A control cabinet has two doors but only one lock, on the right door. This part sits on the left door and must keep it shut whenever the right one is shut. x runs from the seam between the doors, y back from their front face.

- Both doors are 1.5 mm steel sheet with rims 20 mm deep. The rims beside the seam lie at x −3.5 to −2 and 2 to 3.5.
- The part sits on the inside of the left door, at the lock's height, and nothing of it may show outside.
- The lock's body fills x 15 to 37, back to y 18, with moving parts behind it.
- A fixed upright bar begins at y 25.
- A person may pull the left door with 200 N.
- The right door opens first and shuts last.
- 30 a year.

The left door is held if something fixed to it reaches behind the right door's rim. A Z-shaped strip does that: a foot on the left door, a riser, and a tongue across the seam. It is 2 mm DC01, laser cut and bent twice, then welded on and powder coated with the door.

The foot runs from x −45 to −12. The riser stands clear of the left door's rim, and the tongue passes behind both rims at y 20 to 22. That leaves 3 mm to the upright bar. The tongue ends at x 12, about 8 mm past the right rim and 3 mm short of the lock's body.

A 200 N pull acts on the tongue about 16 mm from the riser. Over a width of 80 mm that is 200 × 16 / 53 = 60 MPa, so the strip springs back.

The model, in CadQuery:

```python
"""Keeper."""

import cadquery as cq

SHEET = 1.5
STOUT = 2
LID_T = 20

# The section of a bent sheet
piece = (
    cq.Workplane("XY")
    .polyline(
        [
            (-45, SHEET),
            (-12, SHEET),
            (-12, LID_T),
            (12, LID_T),
            (12, LID_T + STOUT),
            (-12 - STOUT, LID_T + STOUT),
            (-12 - STOUT, SHEET + STOUT),
            (-45, SHEET + STOUT),
        ]
    )
    .close()
    .extrude(40, both=True)
)

# Bends: inside radius STOUT, outside radius 2 * STOUT
for x, y, radius in [
    (-12, SHEET, 2 * STOUT),
    (-12 - STOUT, SHEET + STOUT, STOUT),
    (-12, LID_T, STOUT),
    (-12 - STOUT, LID_T + STOUT, 2 * STOUT),
]:
    piece = piece.edges(cq.selectors.NearestToPointSelector((x, y, 0))).fillet(radius)

result = piece
```
